- Closes the shoulder of a white robot arm, one on each side: 1,000 a year.
- Datum: the joint's axis on the casting's flat seat, with y up.
- The opening is two circles, radius 47 mm at the datum and 24 mm at y = −70, with their common tangents.
- M4 threads at (0, 47.5), (±45, 15) and (±31, −52), in bosses of radius 5 mm that reach into the opening from its edge, level with the seat.
- A foam gasket, 1.5 mm thick, lies on the seat and must be squeezed to 1 mm.
- Inside, screw heads stand 5 mm above the seat within 28 mm of the axis. On the other side of the arm, cables stand 5 mm above it at y = −47.
- The casting's whole side is milled flat at the seat. The arm's rounded outline, which the cover completes, would stand 14 mm above the seat at the axis, and only 2 mm at y = −95.
- It is wiped with oily cloths and sometimes knocked.

The arm's outline falls away downwards, so a cover of even height would stick out at the bottom. I lean its face by 5°: it is about 16 mm high near the top, 12 at the axis and 4 at the lower end. With a 2.5 mm wall, the inside still clears the cables by about 1.5 mm.

At 1,000 a year a simple mould pays, and white ABS needs no paint. The sides taper by 9° and the top edge is rounded by 6 mm, so the piece leaves the mould easily.

Screws that clamp through foam work loose. Under each screw the cover therefore has a foot 1 mm long that stands on the casting, and the feet set the gasket's squeeze. The heads sit in pockets that run out through the rim, with 4.5 mm of plastic under them, foot included. A 2.8 mm post inside is the gate, so no mark shows outside. The outline and the screws are symmetrical, and one mould serves both sides.

The model, in CadQuery:

```python
"""Shoulder cover. z = 0 is the underside of its rim, 1 mm above the casting's seat; the feet reach down to the seat."""

import math
import cadquery as cq

COVER_WALL = 2.5
GASKET_GAP = 1
FEED_POST = 2.8                         # the covers are gated from inside
CLEAR = 4.5                             # M4
HEAD = 7                                # ISO 4762
SHOULDER_COVER = (54, 31, 70)                           # top radius, bottom radius, centres
SHOULDER_COVER_HIGH, SHOULDER_COVER_TILT = 12, 5
SHOULDER_COVER_SCREWS = [(0, 47.5, 90), (-45, 15, 162), (45, 15, 18), (-31, -52, 199), (31, -52, -19)]  # x, y, way out
EDGE, TAPER = 6, 9
SEAT = 3.5
POST = (43, -14)


def tabs(z, radius, length=20):
    """Outlines at height z that run from each screw out to the wall."""
    wp = cq.Workplane("XY", origin=(0, 0, z))
    for x, y, angle in SHOULDER_COVER_SCREWS:
        a = math.radians(angle)
        middle = (x + length / 2 * math.cos(a), y + length / 2 * math.sin(a))
        wp = wp.pushPoints([middle]).slot2D(length + 2 * radius, 2 * radius, angle)
    return wp


def teardrop(z, size, inset=0.0):
    """Two circles, the second below the first, and their tangents."""
    top, bottom, centres = size[0] - inset, size[1] - inset, size[2]
    sin = (top - bottom) / centres
    cos = math.sqrt(1 - sin * sin)
    a, b = (top * cos, -top * sin), (bottom * cos, -centres - bottom * sin)
    return (
        cq.Workplane("XY", origin=(0, 0, z))
        .moveTo(*a)
        .threePointArc((0, top), (-a[0], a[1]))
        .lineTo(-b[0], b[1])
        .threePointArc((0, -centres - bottom), b)
        .close()
    )


def pillow(inset=0.0):
    """The cover's outer shape, or with inset the room inside it."""
    sunk = 6 if inset else 5
    low = -1 if inset else 0
    block = cq.Workplane("XY", origin=(0, -100, low)).box(198, 398, 40 - low, centered=(True, True, False))
    return (
        teardrop(-sunk, SHOULDER_COVER, inset - (sunk - 1) * math.tan(math.radians(TAPER)))
        .extrude(SHOULDER_COVER_HIGH - inset + sunk, taper=TAPER)
        .faces(">Z").edges().fillet(EDGE - inset)
        .rotate((0, 0, 0), (1, 0, 0), SHOULDER_COVER_TILT)
        .intersect(block)
    )


top = SHOULDER_COVER_HIGH + 8

# The room inside, around the screw bosses and the feed post
bosses = tabs(-1.5, HEAD / 2 + 2.4).extrude(top + 1.5, taper=-2)
post = (
    cq.Workplane("XY", origin=(0, 0, -1.5))
    .pushPoints([POST]).circle(FEED_POST / 2)
    .extrude(top + 1.5, taper=-0.7)
)
room = pillow(COVER_WALL).cut(bosses).cut(post)

# Under each screw the cover stands on the casting, so that no screw clamps through foam;
# the feed post ends level with them.
feet = tabs(0, CLEAR / 2 + 1, 1.2).extrude(-GASKET_GAP, taper=1)
post_foot = (
    cq.Workplane("XY")
    .pushPoints([POST]).circle((FEED_POST + 0.03) / 2)
    .extrude(-GASKET_GAP, taper=1)
)

# The screw pockets and screw holes
pockets = tabs(SEAT, HEAD / 2 + 0.6).extrude(top - SEAT, taper=-2)
hole = cq.Solid.makeCone(CLEAR / 2, CLEAR / 2 + 0.1, GASKET_GAP + SEAT + 0.5)
holes = (
    cq.Workplane("XY", origin=(0, 0, -GASKET_GAP))
    .pushPoints([(x, y) for x, y, _ in SHOULDER_COVER_SCREWS])
    .eachpoint(lambda loc: hole.moved(loc), useLocalCoordinates=True)
)

result = (
    pillow()
    .cut(room)
    .union(feet)
    .union(post_foot)
    .cut(pockets)
    .cut(holes)
)
```
